Each arm of a robot hangs on a shaft that a worm wheel turns. Distances are from the face that carries the arm, into the cabinet.

1. The arm's flange has a 20.2 mm centring hole and four M5 screws on a 44 mm circle.
2. The shaft passes a 64 mm hole in the cabinet wall.
3. Two 6004 bearings (20 x 42 x 12, inner ring 27 mm over its shoulder) lie at 29 to 41 mm and 79 to 91 mm. The first is pressed on; wheel, second bearing and a 12 mm set collar slide on after it.
4. The wheel's hub fills the space between the bearings. A key 6 wide, 4 high and 20 long drives it, centred at 60 mm.
5. A 9 mm bundle of wires runs along the axis and twists through 150°.
6. A visitor's pull gives 58 N·m, as bending or as torque.
7. Four a year.

The wires come first: an 11 mm bore passes the 9 mm bundle, and 1 mm chamfers at both mouths spare its insulation.

The shaft is turned from C45 bar in two set-ups, with the flange in one piece, so no joint between the two has to carry the arm's moment. The flange is 60 mm across and 6 mm thick, tapped M5, and passes the wall's hole. A 4 mm spigot centres the arm.

Behind the flange a 25 mm collar runs to a shoulder at 29 mm. It bears on the first bearing's inner ring only. That seat is 20.012 mm for a press fit; the rest is 19.98 mm, so the other parts slide. At the shoulder, 58 N·m over a section of 713 mm³ gives 81 MPa.

The low key needs a seat only 2.5 mm deep. That leaves 2 mm of wall over the bore, where the 3.5 mm seat of a standard key would leave 1 mm.

The part in CadQuery (millimetres):

```python
"""Shoulder shaft. Hollow for the arm's cable; z = 0 is the face that carries the arm, and the cabinet lies toward -z."""

import cadquery as cq

SHAFT_D, SHAFT_BORE, SHAFT_SHOULDER, SHAFT_END, SHAFT_FLANGE, FLANGE_PCD = 20, 11, -29, -105, (60, 6), 44
KEY, KEY_Z, KEY_SEAT = (6, 4, 20), -60, 2.5  # DIN 6885 low key
BEARING_GRIP, SLIP = 0.012, 0.02  # k6 seats, and the play of what slides on a shaft

SLIDE_R, SEAT_R = (SHAFT_D - SLIP) / 2, (SHAFT_D + BEARING_GRIP) / 2  # the first bearing is pressed on; wheel, second bearing and collar slide on
SHAFT_PROFILE = [(SLIDE_R - 0.5, SHAFT_END), (SLIDE_R, SHAFT_END + 0.5), (SLIDE_R, SHAFT_SHOULDER - 12), (SEAT_R, SHAFT_SHOULDER - 11.5), (SEAT_R, SHAFT_SHOULDER),
                 (12.5, SHAFT_SHOULDER), (12.5, -SHAFT_FLANGE[1]), (SHAFT_FLANGE[0] / 2, -SHAFT_FLANGE[1]), (SHAFT_FLANGE[0] / 2, 0), (10, 0), (10, 3.5), (9.5, 4)]
# the bore, with a 1 mm chamfer at each mouth
BORE_PROFILE = [(SHAFT_BORE / 2 + 1, 4), (SHAFT_BORE / 2, 3), (SHAFT_BORE / 2, SHAFT_END + 1), (SHAFT_BORE / 2 + 1, SHAFT_END)]

shaft = cq.Workplane("XZ").polyline(SHAFT_PROFILE + BORE_PROFILE).close().revolve(360, (0, 0), (0, 1))

flange_holes = (
    cq.Workplane("XY")
    .polarArray(FLANGE_PCD / 2, 45, 360, 4)
    .circle(5 / 2)
    .extrude(-SHAFT_FLANGE[1])
)

keyway = (
    cq.Workplane("YZ", origin=(SHAFT_D / 2 - KEY_SEAT, 0, KEY_Z))
    .slot2D(KEY[2], KEY[0], 90)
    .extrude(KEY[1])
)

result = shaft.cut(flange_holes).cut(keyway)
```
